- Mounts a glass code disc on the tail of a motor's shaft, true enough for an optical encoder, at up to 4500 rpm.
- Datum: the shaft's shoulder, z = 0, rearward positive.
- Shaft tail: 7.99 mm in diameter, 6.5 mm long. A flat 3.6 mm from the axis starts at z = 1 and sets the disc's angle.
- Code disc: 30 mm outside, 10 mm bore, 0.8 mm thick, 1.3 g; front face at z = 6.6. It is centred under a microscope and glued.
- Room: a fixed ring with a 16 mm bore reaches to z = 0.9. A lamp's collar stands 8.75 mm from the axis up to z = 3.9, and its can 10.15 mm from the axis up to z = 5.9. A receiver starts at z = 8.1.
- It must come off again for service.
- One per motor, 20,000 a year.

Runout of the disc goes straight into the signal, so bore, disc seat and spigot are turned in one clamping. Aluminium 6061 cuts fast and cleanly, and the 1.3 g disc asks for no more strength.

The 8.00 mm bore fits the tail within 0.01 mm. The front boss is 14 mm across, which leaves 1 mm in the fixed ring and 1.75 mm beside the lamp's collar. Above the collar there is more room, so the flange under the glass widens to 17 mm for the glue.

A 9.94 mm spigot enters the disc's bore. Its 0.06 mm of play lets the disc be shifted until its tracks run true, before the glue cures. The spigot ends at z = 7.6, 0.5 mm short of the receiver.

An M3 set screw at z = 2.8 presses on the shaft's flat. It sets the angle, holds the hub, and lets it come off again. The boss's 3 mm wall gives it thread.

The part in CadQuery (millimetres):

```python
"""Disc hub."""

import cadquery as cq

LEAD_IN = 0.3
SLIP = 0.03  # comes off a spigot
STUB_D = 8
DISC_HUB = ((14, 5.6), (17, 6.6), (10, 7.6))  # diameter and end of boss, flange and spigot
SET_SCREW = (3, 3)
SET_SCREW_AT = DISC_HUB[0][1] / 2


def disc_hub_profile():
    (boss, boss_end), (flange, flange_end), (spigot, end) = DISC_HUB
    return [
        (boss / 2 - LEAD_IN, 0),
        (boss / 2, LEAD_IN),
        (boss / 2, boss_end),
        (flange / 2, boss_end),
        (flange / 2, flange_end),
        (spigot / 2 - SLIP, flange_end),
        (spigot / 2 - SLIP, end - LEAD_IN),
        (spigot / 2 - SLIP - LEAD_IN, end),
    ]


hub = (
    cq.Workplane("XZ")
    .polyline([(STUB_D / 2, LEAD_IN), (STUB_D / 2 + LEAD_IN, 0), *disc_hub_profile(), (STUB_D / 2, DISC_HUB[2][1])])
    .close()
    .revolve(360, (0, 0), (0, 1))
)
set_screw = cq.Workplane("ZX", origin=(0, 0, SET_SCREW_AT)).circle(SET_SCREW[0] / 2).extrude(DISC_HUB[0][0])

result = hub.cut(set_screw)
```
